This part insulates the rear winding heads of a 560 V servo motor, and carries what connects them. Datum: the stator stack's rear face, on the axis; tooth centres every 30° from 0°.

- Teeth 3.6 wide; bore 28.2; slots from radius 15.3 to 22.6, mouths 2.2; locating holes of 1.6 on a 47.8 circle at 90, 210, 330°.
- Coils between radii 17.3 and 22.3, heads 2.6 high; wire 3 from steel along surfaces; liners stand out 3.
- 24 pins, 0.8 × 6, at 23.6 out and 2.4 either side of each tooth's centre; the winder ties wire to them.
- Circuit board, 1.6 thick, underside at 6.6; holes of 1.3 at radius 16.3, 120 and 270°, must find it before the pins do.
- Temperature bead 1.5 × 4 at radius 15.6, 30°, insulated from steel.
- Outside limit 50.7; a 28 bearing passes through.
- Epoxy casting, class F winding; 6,000 a year.

Pins, board and bead all need places true to the teeth, so one PA6-GF30 moulding carries them and the cores set every position.

A 3 mm toothed base keeps the wire off the steel. The outer wall rises to 5 mm, and the pins sit 2.4 mm deep in it, which leaves 2.6 mm of solid plastic under each. The pin tips end at 8.6 mm, 0.4 mm above the board.

The fences on the tooth shoes hold the coils back from the slot mouths. I raise them to 6.6 mm so that they also carry the board. Two pegs on them reach 9.2 mm, so they enter the board 0.6 mm before the pins. At 120° and 270° they admit a board that lies face up in one position only.

The bead drops into a closed pocket in the fence at 30°, beside a coil, with 2.4 mm of plastic beneath it. Three pegs underneath locate the part on the stack.

The part in build123d (millimetres):

```python
"""Terminal insulator. The rear one: its fences carry the board, and it holds the terminal pins and the thermistor."""

import math
from build123d import *

TEETH = 12
STATOR_BORE = 28.2
TOOTH_WIDE, SHOE_BACK, YOKE_FRONT, SLOT_MOUTH, SLOT_R = 3.6, 15.3, 22.6, 2.2, 0.3
PEG_CIRCLE = 47.8
PEG_D = 1.5
PEG_LONG = 1.5
PEG_ANGLES = (90, 210, 330)
INSULATOR_OD, INSULATOR_ID, INSULATOR_T, WALL_HIGH, INSULATOR_DRAFT = 49.8, 28.5, 3, 5, 1
COIL_FROM = 17.3
COIL_HEAD = 2.6
TERMINAL_OUT = 23.6
TERMINAL_SIDE = 2.4
TERMINAL_D = 0.8
TERMINAL_SUNK = 2.4
SENSOR_D = 1.5
SENSOR_OUT = 15.6
SENSOR_ANGLE = 30
SENSOR_FLOOR = 2.4
BOARD_HIGH = 6.6
PILOT_OUT = 16.3
PILOT_D = 1.2
PILOT_LONG = 2.6
PILOT_ANGLES = (120, 270)


def polar(radius, angle):
    return radius * math.cos(math.radians(angle)), radius * math.sin(math.radians(angle))


def outline(corners, plane=Plane.XY):
    """A face through corners (x, y) or (x, y, radius)."""
    with BuildSketch(plane) as face:
        with BuildLine():
            Polyline([c[:2] for c in corners], close=True)
        make_face()
        for radius in sorted({c[2] for c in corners if len(c) > 2}):
            spots = [c[:2] for c in corners if c[2:] == (radius,)]
            fillet([v for v in face.vertices() if any(math.dist((v.X, v.Y), s) < 1e-4 for s in spots)], radius)
    return face.sketch


def beside(out, gap):
    """Across the tooth on +x, `out` along it: the edge of a gap in the middle of the slot."""
    half = math.pi / TEETH
    return out * math.tan(half) - gap / 2 / math.cos(half)


def other_side(side):
    """Corners mirrored about the middle of the slot between the teeth at 0 and 30 degrees."""
    c, s = polar(1, 360 / TEETH)
    return [(u * c + v * s, u * s - v * c, *r) for u, v, *r in side[::-1]]


def slot_corners(back=0):
    """One slot; its mouth ends `back` inside the bore."""
    mouth = STATOR_BORE / 2 - back
    side = [(mouth, beside(mouth, SLOT_MOUTH)), (SHOE_BACK, beside(SHOE_BACK, SLOT_MOUTH)), (SHOE_BACK, TOOTH_WIDE / 2, SLOT_R), (YOKE_FRONT, TOOTH_WIDE / 2, SLOT_R)]
    return side + [(YOKE_FRONT, beside(YOKE_FRONT, 0), SLOT_R)] + other_side(side)


def toothed_ring(outside, bore):
    slot = outline(slot_corners(back=1))
    with BuildSketch() as ring:
        Circle(outside / 2)
        Circle(bore / 2, mode=Mode.SUBTRACT)
        with PolarLocations(0, TEETH):
            add(slot, mode=Mode.SUBTRACT)
    return ring.sketch


def terminal_spot(tooth, side):
    """The pin of a coil's start (side -1) or end (side 1)."""
    return polar(math.hypot(TERMINAL_OUT, TERMINAL_SIDE), tooth * 360 / TEETH + side * math.degrees(math.atan2(TERMINAL_SIDE, TERMINAL_OUT)))


TERMINALS = [terminal_spot(k, side) for k in range(TEETH) for side in (-1, 1)]


def make_end_insulator(fence=INSULATOR_T + COIL_HEAD):
    """A wall round the coil heads, and on each shoe a fence that keeps the coil back from the slot's mouth."""
    with BuildPart() as insulator:
        with BuildSketch(Plane.XY.offset(INSULATOR_T)):
            Circle(INSULATOR_OD / 2)
        extrude(amount=WALL_HIGH - INSULATOR_T, taper=INSULATOR_DRAFT)
        with BuildSketch(Plane.XY.offset(WALL_HIGH)):
            RegularPolygon(YOKE_FRONT + 0.1, TEETH, major_radius=False, rotation=180 / TEETH)
        extrude(amount=INSULATOR_T - WALL_HIGH, taper=INSULATOR_DRAFT, mode=Mode.SUBTRACT)
        extrude(toothed_ring(INSULATOR_OD, INSULATOR_ID), INSULATOR_T)
        with BuildSketch(Plane.XY.offset(INSULATOR_T)):
            with PolarLocations(COIL_FROM, TEETH):
                RectangleRounded(COIL_FROM - INSULATOR_ID / 2, TOOTH_WIDE - 0.1, SLOT_R, align=(Align.MAX, Align.CENTER))
        extrude(amount=fence - INSULATOR_T, taper=INSULATOR_DRAFT)
        with Locations(*[polar(PEG_CIRCLE / 2, a) for a in PEG_ANGLES]):
            Cone(PEG_D / 2 - 0.1, PEG_D / 2, PEG_LONG, align=(Align.CENTER, Align.CENTER, Align.MAX))
    return insulator.part


with BuildPart() as insulator:
    add(make_end_insulator(BOARD_HIGH))
    with Locations(*[(*polar(PILOT_OUT, a), BOARD_HIGH) for a in PILOT_ANGLES]):
        Cone(PILOT_D / 2, PILOT_D / 2 - 0.05, PILOT_LONG, align=(Align.CENTER, Align.CENTER, Align.MIN))
    chamfer(insulator.edges().group_by(Axis.Z)[-1], 0.3)
    with Locations(*[(x, y, WALL_HIGH) for x, y in TERMINALS]):
        Hole(TERMINAL_D / 2 + 0.02, TERMINAL_SUNK)
    with Locations((*polar(SENSOR_OUT, SENSOR_ANGLE), SENSOR_FLOOR)):
        Cone(SENSOR_D / 2 + 0.02, SENSOR_D / 2 + 0.08, BOARD_HIGH - SENSOR_FLOOR, align=(Align.CENTER, Align.CENTER, Align.MIN), mode=Mode.SUBTRACT)

result = insulator.part
```
